Closing the front of a lockable IP44 outlet, this V-0 lid meets the housing at z 30.5 (datum: wall, middle of housing, y up, z out, mm) and turns 154° on two 3 mm pins along y 41.5, z 28, with inner ends at x ±17.5, in a notch 50.6 wide that clears a radius of 3.9. A 32 wide leaf spring with its ridge at y 38, in a pocket 32.5 wide from y 32.5 to 42.4 and down to z 10.8, should hold it at 110°; a rim 84.6 wide, from y −42.3 to 22.5, presses into 3 mm foam inside it; two 6 mm cords leave below at x ±8.5. It carries a lock at x −32.5, y −30.5, face at z 43.5 (flange 15.3 diameter, 5.9 long, then 13.6 with 12.6 flats), and a 43.7 × 9.7 snap-in window at y 30; 100 N pulls its lower edge, 50 N pushes its edge when fully open, and 30,000 are made a year.

Held at the hinge and one corner, the lid twists, so I mould it in V-0 PC-ABS with a face at least 2 mm thick outside its recesses and nine crossed ribs, 1.4 mm thick. The 50 N push bears on a stop about 7.5 mm from the axis and becomes some 580 N. The wall there is 3.8 mm, but only 2.3 mm behind the window, thinning to 2.0 mm at the window's lower edge, and 1.8 mm behind the nail recess, with six gussets; the margin is small and needs a test.

The knuckle is 50 mm long with a 3.2 mm bore right through, formed by two slides that meet. A lobe on it passes the leaf's ridge and rests behind it. The inside under the foam is one plane tilted 3°, so the foam lies flat while the front swells over the cords. A skirt, 1.6 mm thick on three sides, surrounds the rim, with notches for cords and drainage. The lock's hole has flats and two notches against turning. The window's slots go right through, so they need no further slide.

CAD program (FreeCAD, mm):

```python
"""Lid."""

import FreeCAD as App
import Part
from FreeCAD import Vector
from math import atan2, degrees, radians, sqrt, tan

SIZE = 91
DEPTH = 30.5
WALL = 2
DRAFT = 1
FINE_DRAFT = 0.5
PLAY = 0.3
RIM_TOP = 22.5
CORD_W = 7.5
CORD_ROOF = 36.2
DRAIN_PITCH = 48
DRAIN_W = 8
WEEP_H = 1.5
LID_W, LID_CORNER, LID_BEVEL = 90, 5, (2.5, 1)
FACE_Z, CREASE_Y, CROWN_Y, CROWN_Z, FOOT_Z = 37.2, -4, -31.5, 40.2, 39.5
PAD_W, PAD_H, PAD_Y, PAD_RISE = 71, 12, -14.4, 0.4
WINDOW_W, WINDOW_H, WINDOW_Y, WINDOW_T = 44, 10, 30, 1.2
TAB_W, TAB_H, TAB_PITCH = 2, 0.3, 26
NAIL_R = 8.6
NAIL_Y = 28.5
NAIL_DEEP = 2
ROOT_T, SKIRT_T, INSIDE_TILT = 3.8, 1.6, 3  # the lid's wall at its hinge, its skirt and its flat inside
BRACE_T, BRACE_Z, GUSSETS = 1.4, DEPTH + 0.4, (7, 6)  # ribs in the lid
BRACES = (((-28, 19), (29, -38)), ((-10, 19), (39, -30)), ((10, 19), (39, -10)), ((-39, 9), (0, -30)), ((-23, -30), (39, -30)),
          ((28, 19), (-21, -30)), ((10, 19), (-23, -14)), ((-10, 19), (-39, -10)), ((39, 9), (0, -30)))  # their ends
LEG_W = 6
LEG_SLOT = 1.9
CATCH = 2.6
LABEL_T = 0.3
HINGE_Y, HINGE_Z, KNUCKLE_W, KNUCKLE_R, NOTCH_R = 41.5, 28, 50, 3.5, 3.9
PIN_D = 3
PIN_BORE = PIN_D + 0.2
LOBE_OFFSET = 0.7
LOBE_RAMP = 45
LOBE_NOSE = 0.6
LEAF_W = 32
LID_STOP = 154
PORT_PITCH = 17
LOCK_X, LOCK_Y, LOCK_Z = -32.5, -30.5, 43.5
BOSS_D = 20
FLANGE_D = 15.3
FLANGE_T = 2.5
COLLAR_L = 5.9
BODY_D = 13.6
BODY_FLATS = 12.6
NIB_W, NIB_SPAN = 3, 14.8  # two nibs behind the flange key the body to the lid
SEAT_D = 19
SEAT_DEEP = 8.5
CLIP_W = 15

X, Z = Vector(1, 0, 0), Vector(0, 0, 1)


def nearest(shape, x, y, z):
    """The edge whose centre lies nearest to a point."""
    return min(shape.Edges, key=lambda edge: edge.CenterOfMass.distanceToPoint(Vector(x, y, z)))


def prism(points, x, length):
    """Extrudes a polygon of (y, z) points along x."""
    corners = [Vector(x, y, z) for y, z in points]
    return Part.Face(Part.makePolygon(corners + corners[:1])).extrude(Vector(length, 0, 0))


def outline(centres, radius):
    """A level wire round the centres of its corners, which run counterclockwise."""
    edges = []
    for i, centre in enumerate(centres):
        following = centres[(i + 1) % len(centres)]
        before, after = centre - centres[i - 1], following - centre
        edges.append(Part.makeCircle(radius, centre, Z, degrees(atan2(-before.x, before.y)),
                                     degrees(atan2(-after.x, after.y))))
        out = Vector(after.y, -after.x, 0).normalize() * radius
        edges.append(Part.LineSegment(centre + out, following + out).toShape())
    return Part.Wire(edges)


def drafted(centres, radius, height, taper):
    """Extrudes an outline along z, narrowing with the draft."""
    far = [centre + Vector(0, 0, height) for centre in centres]
    far_radius = radius - abs(height) * tan(radians(taper))
    return Part.makeLoft([outline(centres, radius), outline(far, far_radius)], True, True)


def band(z, width, y0, y1, radius, height):
    """A rounded rectangle on the centre line, from y0 up to y1, extruded with the draft."""
    x = width / 2 - radius
    centres = [Vector(-x, y0 + radius, z), Vector(x, y0 + radius, z), Vector(x, y1 - radius, z), Vector(-x, y1 - radius, z)]
    return drafted(centres, radius, height, DRAFT)


def recess(x, y, top, width, height, depth):
    """A box centred on x and y, from its top down."""
    return Part.makeBox(width, height, depth, Vector(x - width / 2, y - height / 2, top - depth))


def notches(pitch, width, mouth, floor, reach):
    """Two rounded notches in from the bottom edge, open at z = mouth."""
    depth = floor - mouth
    inset = depth / tan(radians(87))
    y = -SIZE / 2 - 1
    corners = [Vector(-width / 2, y, mouth), Vector(width / 2, y, mouth),
               Vector(width / 2 - inset, y, floor), Vector(inset - width / 2, y, floor)]
    notch = Part.Face(Part.makePolygon(corners + corners[:1])).extrude(Vector(0, reach + 1, 0))
    edges = [nearest(notch, side * (width / 2 - inset), y + (reach + 1) / 2, floor) for side in (-1, 1)]
    notch = notch.makeFillet(min(depth / 2, 2.8), edges)
    return [notch.translated(Vector(side * pitch / 2, 0, 0)) for side in (-1, 1)]


def lid_room():
    """The hollow of the lid, whose floor is one sloping plane under the gasket, and the notches in its skirt."""
    root, slope = FACE_Z - ROOT_T, tan(radians(INSIDE_TILT))
    knee = CREASE_Y + (ROOT_T - WALL) / slope
    under = prism([(-SIZE, 0), (SIZE, 0), (SIZE, root), (knee, root), (-SIZE, root + (knee + SIZE) * slope)],
                  -SIZE, 2 * SIZE)
    room = band(DEPTH, LID_W - 2 * SKIRT_T, SKIRT_T - LID_W / 2, HINGE_Y - NOTCH_R, LID_CORNER - SKIRT_T,
                CROWN_Z - DEPTH).common(under)
    return room.multiFuse(
        notches(PORT_PITCH, CORD_W, DEPTH, CORD_ROOF, 2 * SKIRT_T)
        + notches(DRAIN_PITCH, DRAIN_W, DEPTH, DEPTH + WEEP_H, 2 * SKIRT_T)
    ).removeSplitter()


def lock_block(z, width, height, depth, taper):
    """A rectangle on the lock's axis, sunk from z and narrowing with the draft."""
    wires = []
    for level, inset in ((z, 0), (z - depth, depth * tan(radians(taper)))):
        x, y = width / 2 - inset, height / 2 - inset
        corners = [Vector(LOCK_X + i * x, LOCK_Y + j * y, level) for i, j in ((-1, -1), (1, -1), (1, 1), (-1, 1))]
        wires.append(Part.makePolygon(corners + corners[:1]))
    return Part.makeLoft(wires, True, True)


def lock_disc(z, diameter, flats, depth, taper):
    """A disc with two flats on the lock's axis, sunk from z and narrowing with the draft."""
    cone = Part.makeCone(diameter / 2, diameter / 2 - depth * tan(radians(taper)), depth,
                         Vector(LOCK_X, LOCK_Y, z), -Z)
    return cone.common(lock_block(z, flats, SIZE, depth, taper))


slope = atan2(CROWN_Z - FACE_Z, CREASE_Y - CROWN_Y)

# Flat above, swelling over the cords
side_profile = prism([(-SIZE / 2, 0), (SIZE / 2, 0), (SIZE / 2, FACE_Z), (CREASE_Y, FACE_Z), (CROWN_Y, CROWN_Z),
                      (-SIZE / 2, FOOT_Z)], -SIZE, 2 * SIZE)
side_profile = side_profile.makeFillet(
    25, [nearest(side_profile, 0, CREASE_Y, FACE_Z), nearest(side_profile, 0, CROWN_Y, CROWN_Z)]
)
lid = band(DEPTH, LID_W, -LID_W / 2, HINGE_Y, LID_CORNER, CROWN_Z + 1 - DEPTH).common(side_profile)
# The bevel's first length belongs to the first face on the edge, and the longer one lies on the flat top
rim = nearest(lid, 0, HINGE_Y, FACE_Z)
first = next(face for face in lid.Faces if any(edge.isSame(rim) for edge in face.Edges))
bevel = LID_BEVEL if abs(first.normalAt(0, 0).z) > 0.9 else LID_BEVEL[::-1]
lid = lid.makeChamfer(bevel[0], bevel[1], [rim])

pad_x = (PAD_W - PAD_H) / 2
pad = Part.Face(outline([Vector(-pad_x, 0, -PAD_RISE), Vector(pad_x, 0, -PAD_RISE)], PAD_H / 2))
pad = pad.extrude(Vector(0, 0, 2 * PAD_RISE))
pad = pad.makeChamfer(0.3, [edge for edge in pad.Edges if edge.CenterOfMass.z > PAD_RISE / 2])
pad.Placement = App.Placement(
    Vector(0, PAD_Y, FACE_Z + (CREASE_Y - PAD_Y) * tan(slope)), App.Rotation(X, -degrees(slope))
)
boss = Part.makeCone(BOSS_D / 2, FLANGE_D / 2 + 1, 2.5, Vector(LOCK_X, LOCK_Y, LOCK_Z - FLANGE_T - 2.5))
boss = boss.makeFillet(0.8, [nearest(boss, LOCK_X, LOCK_Y, LOCK_Z - FLANGE_T)])
lid = lid.fuse(pad).fuse(boss).cut(lid_room()).removeSplitter()

# Crossed ribs against twisting, and gussets behind the label that carry the hinge's load
for (x0, y0), (x1, y1) in BRACES:
    rib = drafted([Vector(x0, y0, FACE_Z), Vector(x1, y1, FACE_Z)], BRACE_T / 2, BRACE_Z - FACE_Z, FINE_DRAFT)
    lid = lid.fuse(rib).removeSplitter()
top, root = HINGE_Y - NOTCH_R, FACE_Z - ROOT_T
pitch, count = GUSSETS
for i in range(count):
    gusset = prism([(top + 1, BRACE_Z), (top + 1, root + 1), (RIM_TOP, root + 1), (top - 3, BRACE_Z)],
                   (i - (count - 1) / 2) * pitch - BRACE_T / 2, BRACE_T)
    lid = lid.fuse(gusset).removeSplitter()

# Knuckle, with a lobe that lifts the leaf and then rests behind its ridge
hinge = Vector(0, HINGE_Y, HINGE_Z)
start = hinge - X * (KNUCKLE_W / 2)
corners = [
    start + Vector(0, y, z)
    for y, z in ((-KNUCKLE_R, 0), (-NOTCH_R, DEPTH - HINGE_Z), (-NOTCH_R, NOTCH_R), (-1, NOTCH_R),
                 (-1, sqrt(KNUCKLE_R**2 - 1)))
]
arc = Part.Arc(corners[-1], start + Vector(0, KNUCKLE_R, 0), corners[0]).toShape()
knuckle = Part.Face(Part.Wire(Part.makePolygon(corners).Edges + [arc])).extrude(Vector(KNUCKLE_W, 0, 0))
heel = LOBE_OFFSET + KNUCKLE_R * tan(radians(LOBE_RAMP / 2))
point = heel + (KNUCKLE_R + LOBE_NOSE) / tan(radians(LOBE_RAMP))
lobe = prism([(HINGE_Y - KNUCKLE_R, HINGE_Z), (HINGE_Y - KNUCKLE_R, HINGE_Z - heel),
              (HINGE_Y + LOBE_NOSE, HINGE_Z - point), (HINGE_Y + LOBE_NOSE, HINGE_Z)], 0.5 - LEAF_W / 2, LEAF_W - 1)
lobe = lobe.makeFillet(KNUCKLE_R, [nearest(lobe, 0, HINGE_Y - KNUCKLE_R, HINGE_Z - heel)])
lobe = lobe.makeFillet(LOBE_NOSE, [nearest(lobe, 0, HINGE_Y + LOBE_NOSE, HINGE_Z - point)])
lid = lid.fuse(knuckle).removeSplitter().fuse(lobe).removeSplitter()

# Relief for the frame's lugs, and a bore right through with a lead-in for each pin
for x in (-KNUCKLE_W / 2 - SIZE / 2, KNUCKLE_W / 2):
    relief = Part.makeBox(SIZE / 2, 2 * NOTCH_R, 6 * NOTCH_R, Vector(x, HINGE_Y - NOTCH_R, HINGE_Z - 3 * NOTCH_R))
    lid = lid.cut(relief.rotated(hinge, X, LID_STOP - DRAFT))
end, lead_in = KNUCKLE_W / 2, 0.4 / tan(radians(82 / 2))
corners = [
    hinge + Vector(x, y, 0)
    for x, y in ((-end, 0), (-end, PIN_BORE / 2 + 0.4), (lead_in - end, PIN_BORE / 2),
                 (end - lead_in, PIN_BORE / 2), (end, PIN_BORE / 2 + 0.4), (end, 0))
]
lid = lid.cut(Part.Face(Part.makePolygon(corners + corners[:1])).revolve(hinge, X, 360))

# Label recess, tab notches, snap slots with seats for the barbs, and a nail recess that reaches under the window
lid = lid.cut(recess(0, WINDOW_Y, FACE_Z, WINDOW_W, WINDOW_H, WINDOW_T + LABEL_T))
for side in (-1, 1):
    lid = lid.cut(recess(side * TAB_PITCH / 2, WINDOW_Y - WINDOW_H / 2, FACE_Z, TAB_W + PLAY, 2 * TAB_H,
                         WINDOW_T + LABEL_T))
    lid = lid.cut(recess(side * (WINDOW_W - LEG_SLOT) / 2, WINDOW_Y, FACE_Z, LEG_SLOT, LEG_W + PLAY, ROOT_T))
    lid = lid.cut(recess(side * WINDOW_W / 2, WINDOW_Y, FACE_Z - CATCH - 0.1, LEG_SLOT, LEG_W + PLAY, WALL))
nail = Part.makeCone(NAIL_R - 0.6, NAIL_R, NAIL_DEEP, Vector(0, NAIL_Y, FACE_Z - NAIL_DEEP)).common(
    Part.makeBox(SIZE, SIZE, SIZE, Vector(-SIZE / 2, WINDOW_Y + WINDOW_H / 2 - WALL, FACE_Z - SIZE / 2))
)
lid = lid.cut(nail).removeSplitter()

# Seat for the lock's clip, bore for its O-ring, and its hole with two flats and two notches
seat = lock_disc(LOCK_Z - SEAT_DEEP + 3, SEAT_D, CLIP_W, 3, DRAFT)
bore = Part.makeCylinder((FLANGE_D + 0.2) / 2, COLLAR_L, Vector(LOCK_X, LOCK_Y, LOCK_Z - COLLAR_L))
keyhole = lock_disc(LOCK_Z - COLLAR_L, BODY_D + 0.2, BODY_FLATS + 0.2, SEAT_DEEP - COLLAR_L, FINE_DRAFT).fuse(
    lock_block(LOCK_Z - COLLAR_L, NIB_W + 0.2, NIB_SPAN + 0.2, SEAT_DEEP - COLLAR_L, FINE_DRAFT)
)
lid = lid.fuse(seat).removeSplitter().cut(bore).cut(keyhole).removeSplitter()

result = lid
Part.show(result)
```
